800 of these a year turn a motor screw's rotation into the pull that closes a prosthetic finger. Each runs on a greased 4 x 0.9 mm stainless lead screw in a greased guide of bare aluminium, 7.6 mm wide and 6 mm high, centred on the screw, and pulls a link 2.5 mm thick by a 2.5 mm shear pin, 5.2 mm long, chamfered 0.15 mm at one end and necked to 2 mm from 1.05 to 1.55 mm either side of its middle, whose centre lies 5.5 mm to the palm's side of the screw's axis; the guide opens on that side by 5.6 mm. It must not turn or tip, meets a fixed stop 3.2 mm beyond the shear pin's centre when the finger is open, and carries 230 N in use and 900 N when the hand holds its greatest load. It must also outlast the pin, which shears at about 1450 N.

The pull lies 5.5 mm off the screw, so at 230 N the nut is tipped by 1.3 N m. A long body answers that: 11 mm in the guide, with only 0.06 mm of play in height and 0.15 mm in width. Its flat sides also keep it from turning. The same length gives twelve turns of thread.

I mill it from phosphor bronze, which runs well on the stainless screw and, as long as it is greased, on the bare aluminium guide. A tongue, 5.4 mm wide, reaches out through the guide's opening and is slotted 2.7 mm for the link. Its two cheeks of 1.35 mm hold the shear pin, in a hole 0.02 mm under size. With its necks and ends taken off, the pin bears on 1.05 mm of one cheek and, at its chamfer, on 0.9 mm of the other. Half of 900 N on the shorter is 450 / (0.9 x 2.5) = 200 MPa, and when the pin shears at 1450 N it is 725 / (0.9 x 2.5) = 322 MPa; hard-drawn phosphor bronze, which I use, yields at about 400 MPa. The end face lies 3.2 mm beyond the pin and meets the stop.

CAD program (build123d, mm):

```python
"""Drive nut."""

import math
from build123d import *

LEAD_IN = 0.3
LINK_EYE = 2.2
LINK_SLOT = 2.7
SCREW_Y = 2.5
NUT_PIN_Y = -3
SCREW_D = 4
GUIDE_W, GUIDE_H, NUT_PLAY, NUT_SIDE_PLAY, NUT_TOP, NUT_LENGTH = 7.6, 6, 0.06, 0.15, 3.2, 11
NUT_TONGUE_W, NUT_TONGUE_H, NUT_SLOT_FLOOR = 5.4, 6, -3.1
SHEAR_PIN_D = 2.5
SHEAR_PIN_PRESS = 0.02
CUT = Mode.SUBTRACT


def polar(r, angle, about=(0, 0)):
    return about[0] + r * math.cos(math.radians(angle)), about[1] + r * math.sin(math.radians(angle))


def heading(a, b):
    return math.degrees(math.atan2(b[1] - a[1], b[0] - a[0]))


class Contour(BaseSketchObject):
    """The outline that a belt takes anticlockwise round circles (u, v, radius): 0 is a corner, a negative radius a hollow."""

    def __init__(self, *circles, mode=Mode.ADD):
        ways = [heading(a, b) - math.degrees(math.asin(max(-1, min(1, (b[2] - a[2]) / math.dist(a[:2], b[:2]))))) - 90
                for a, b in zip(circles, circles[1:] + circles[:1])]
        edges = []
        for circle, following, come, go in zip(circles, circles[1:] + circles[:1], ways[-1:] + ways, ways):
            r = circle[2]
            sweep_angle = (go - come) % 360 if r > 0 else -((come - go) % 360)
            if r:
                edges.append(Edge.make_three_point_arc(*(polar(r, come + k * sweep_angle, circle) for k in (0, 0.5, 1))))
            start, end = polar(r, go, circle), polar(following[2], go, following)
            if math.dist(start, end) > 1e-4:
                edges.append(Edge.make_line(start, end))
        super().__init__(Face(Wire.combine(edges, tol=1e-4)[0]), mode=mode)


def cross_hole(at, d, length=60):
    with Locations((0, *at)):
        Cylinder(d / 2, length, rotation=(0, 90, 0), mode=CUT)


def block(x, y, z, mode=Mode.ADD):
    """A box between two values on each axis; one number is a width about 0."""
    spans = [s if isinstance(s, tuple) else (-s / 2, s / 2) for s in (x, y, z)]
    with Locations(tuple(sum(s) / 2 for s in spans)):
        Box(*(abs(b - a) for a, b in spans), mode=mode)


def round_bar(d, z0, z1, at=(0, 0), mode=Mode.ADD):
    with Locations((*at, (z0 + z1) / 2)):
        Cylinder(d / 2, abs(z1 - z0), mode=mode)


pin = (NUT_PIN_Y - SCREW_Y, 0)
with BuildPart() as nut:
    block(GUIDE_W - NUT_SIDE_PLAY, GUIDE_H - NUT_PLAY, (NUT_TOP - NUT_LENGTH, NUT_TOP))
    chamfer(nut.edges().filter_by(Axis.X).group_by(Axis.Z)[0], LEAD_IN)
    with BuildSketch(Plane.YZ):
        Contour((0, NUT_TOP - NUT_TONGUE_H, 0), (0, NUT_TOP, 0), (pin[0], NUT_TOP - LINK_EYE, LINK_EYE), (pin[0], NUT_TOP - NUT_TONGUE_H + LINK_EYE, LINK_EYE))
    extrude(amount=NUT_TONGUE_W / 2, both=True)
    block(LINK_SLOT, (-10, NUT_SLOT_FLOOR), 20, CUT)
    round_bar(SCREW_D, -10, 10, mode=CUT)
    cross_hole(pin, SHEAR_PIN_D - SHEAR_PIN_PRESS)

result = nut.part
```
